Six legs of the display stand, square tubes of 25 × 1.5 mm, each need an end piece that takes an M10 thread from below. It is welded centrally under the leg and stands on the 4 mm ABS floor of the shell. Under four of them comes a castor whose M10 stud rises 15 mm from the floor's underside. Under two comes a 10 mm plate held by an M10 × 25 bolt. A visitor on the stand's rear end can pull that bolt with 3,300 N.

At the corner legs the flat floor ends 21 mm from the leg's centre toward the stand's end and 35 mm toward its side. Its corner is rounded with a 30 mm radius about a point 9 mm back from the leg's centre and 5 mm toward the side. The stand may get light rain. 30 a year.

The thread needs depth and the corner leaves little room, so this is a small thick plate: S235, 40 × 40 × 10 mm, laser cut.

Ten millimetres gives the M10 thread a full diameter of engagement. At 3,300 N the shear over roughly π × 10 × 10 × 0.75 = 235 mm² is only 14 MPa. The castor's stud has 11 mm left above the floor, so it fills the thread and stands 1 mm into the hollow leg.

The 40 mm square leaves 7.5 mm around the leg for the weld. Its corners are rounded to 10 mm; a sharp corner would ride up the curved edge of the shell's floor. The leg's upper end is welded shut against the frame, so the hole is drilled to 8.5 mm before welding and lets the hot air out, which would otherwise blow through the last weld. It is tapped after welding, so heat cannot distort the thread.

The part in build123d (millimetres):

```python
"""Foot."""

from build123d import *

FOOT, FOOT_THICK = 40, 10
Z = Vector(0, 0, 1)


def facing(origin, z_dir, x_dir=None):
    """The place whose z axis points along z_dir."""
    return Location(Plane(origin=Vector(origin), x_dir=x_dir, z_dir=Vector(z_dir)))


def outline(corners, plane=Plane.XY):
    """A sketch through corners (x, y) or (x, y, radius)."""
    with BuildSketch(plane) as sketch:
        with BuildLine():
            Polyline([corner[:2] for corner in corners], close=True)
        make_face()
        for corner in corners:
            if len(corner) == 3:
                fillet(sketch.vertices().sort_by_distance(corner[:2])[0], corner[2])
    return sketch.sketch


def boss(start, way, diameter, length, mode=Mode.ADD):
    with Locations(facing(start, way)):
        Cylinder(diameter / 2, length, align=(Align.CENTER, Align.CENTER, Align.MIN), mode=mode)


def bore(start, way, diameter, depth):
    boss(start, way, diameter, depth, Mode.SUBTRACT)


def drill(holes):
    """Holes are (start, way, diameter, depth), with "tap" or "ream" after them if they are finished so."""
    for start, way, diameter, depth, *_ in holes:
        bore(start, way, diameter, depth)


def rectangle(length, width, radius):
    return [(i * length / 2, k * width / 2, radius) for i, k in ((-1, -1), (1, -1), (1, 1), (-1, 1))]


FOOT_HOLES = [((0, 0, FOOT_THICK), -Z, 10, FOOT_THICK, "tap")]

with BuildPart() as piece:
    extrude(outline(rectangle(FOOT, FOOT, 10)), FOOT_THICK)
    drill(FOOT_HOLES)

result = piece.part
```
